Inside a planter's gearbox, a sliding sleeve engages a pin clutch under the push of a coil spring. This part fills the shaft between sleeve and bearing. It must seat the spring and stop the sleeve.

- It sits on a 20 mm shaft and turns with it, at about 75 rpm, in oil.
- Datum is the sleeve's back face with the clutch engaged. The sleeve may draw back 6 mm and no more.
- The bearing's inner ring begins 56.7 mm from the datum and is about 27 mm across. Nothing may touch the outer ring.
- The spring is 33 mm outside, of 2.5 mm wire. It is 30 mm long when engaged, and bears on the sleeve at the datum.
- 300 a year.

Every length follows from the datum. The sleeve may move 6 mm, so the spacer starts there and runs 50.7 mm to the bearing. Its nose is the stop.

The spring needs a seat 30 mm from the datum, which is 24 mm behind the nose. A flange of 34 mm diameter and 3 mm thickness stands there, just wider than the spring. The nose is 26 mm across inside a spring of 28 mm, so it guides the coils with 1 mm to spare all round.

The tail is 26 mm too, and bears on the bearing's inner ring alone. A bore of 20.2 mm slides over the shaft.

Loads are light and there is oil, so plain S235 serves. It is turned in two chuckings, one from each side of the flange, with 0.5 mm chamfers at the ends.

The model, in CadQuery:

```python
"""Clutch spacer. Its z runs toward the bearing from the nose's face, 6 mm behind the datum: the nose stops the sleeve, and the flange seats the spring."""

import cadquery as cq

SHAFT = 20
GEAR_W = 16
CLIP_GROOVE = (19, 1.3)
PLANT_Y = -40
PLANT_ROOM = 54
SLEEVE_FACE_Y = PLANT_Y + PLANT_ROOM - GEAR_W - CLIP_GROOVE[1]
SLEEVE_STEPS = [(56, 24), (34, 10)]
SLEEVE_TRAVEL = 6
SLEEVE_SPRING = 30
SLEEVE_L_ALL = sum(length for _, length in SLEEVE_STEPS)

nose = SLEEVE_SPRING - SLEEVE_TRAVEL
length = SLEEVE_FACE_Y - SLEEVE_L_ALL - SLEEVE_TRAVEL - PLANT_Y + PLANT_ROOM

flange = cq.Workplane("XY", origin=(0, 0, nose)).circle(34 / 2).extrude(3)

result = (
    cq.Workplane("XY")
    .circle(26 / 2)
    .extrude(length)
    .union(flange)
    .faces(">Z")
    .workplane()
    .hole(SHAFT + 0.2)
    .faces("<Z or >Z")
    .edges()
    .chamfer(0.5)
)
```
